A water cannon's swivel is turned by a worm in a barrel. A motor closes one end of the barrel; the other needs a cover through which a hand crank can reach the worm if power fails.

Datum: the barrel's end face, 78 mm across, outward positive.
- The bore is 42 mm, with a ball bearing whose outer face is at −5 mm. Its inner ring, up to 30 mm across, turns.
- The cover holds the outer ring against 3.6 kN of thrust from the worm.
- The worm's shaft, 15 mm across, ends at 29 mm. The crank fits a 12 mm square on its last 14 mm.
- A shaft seal of 15 × 26 × 7 mm goes into the cover from inside.
- Four M5 threads, 10 mm deep, on a 67 mm circle.
- Spray, foam and frost; 40 a year.

The cover does three jobs on one axis, so I turn it in 6061 aluminium, which stands water under paint.

A spigot of 41.9 mm reaches 4.9 mm into the barrel and stops 0.1 mm short of the bearing. The cover can then seat on its face, while the outer ring has hardly any play when the worm pushes. Inside, the spigot is opened to 36 mm, so it touches only the outer ring.

Next comes the 26 mm seat for the seal, exactly 7 mm deep, and a 16 mm hole for the shaft. The flange is 8 mm thick, which gives M5 × 16 screws 8 mm of thread.

A cone from 52 to 40 mm covers the seal and sheds water. It ends at 13 mm, 2 mm before the square begins, so the crank's socket can slide fully on without meeting the cover.

CAD program (FreeCAD, mm):

```python
"""Worm cap."""

import math
import FreeCAD as App
import Part
from FreeCAD import Vector

BARREL_BOSS = 78
MOTOR_PCD = 67


def circle_of(pcd, count, start=0):
    return [(pcd / 2 * math.cos(a), pcd / 2 * math.sin(a)) for a in (math.radians(start + 360 * k / count) for k in range(count))]


MOTOR_BOLTS = circle_of(MOTOR_PCD, 4, 45)


def drilled(shape, d, spots, z0, z1):
    return shape.cut([Part.makeCylinder(d / 2, z1 - z0, Vector(x, y, z0)) for x, y in spots])


def stepped(start, outside, bore, edge=0.6):
    """Half section of a turned piece from z = start: steps (diameter, to z) or cones (diameter, end diameter, to z), with chamfers on all square outer corners."""
    def walk(steps):
        points, z = [], start
        for step in steps:
            points += [Vector(step[0] / 2, 0, z), Vector(step[-2] / 2, 0, step[-1])]
            z = step[-1]
        return points
    ring = walk(outside) + walk(bore)[::-1]
    points = []
    for a, p, b in zip(ring[-1:] + ring, ring, ring[1:] + ring[:1]):
        u, v = (p - a).normalize(), (b - p).normalize()
        broken = u.cross(v).y < -0.99 and min((p - a).Length, (b - p).Length) > 2 * edge
        points += [p - u * edge, p + v * edge] if broken else [p]
    return Part.Face(Part.makePolygon(points + points[:1]))


half = stepped(-4.9, [(41.9, 0), (BARREL_BOSS, 8), (52, 40, 13)], [(36, -3), (26, 4), (16, 13)])
worm_cap = half.revolve(Vector(0, 0, 0), Vector(0, 0, 1), 360)
worm_cap = drilled(worm_cap, 5.5, MOTOR_BOLTS, 0, 8)

result = worm_cap
Part.show(result)
```
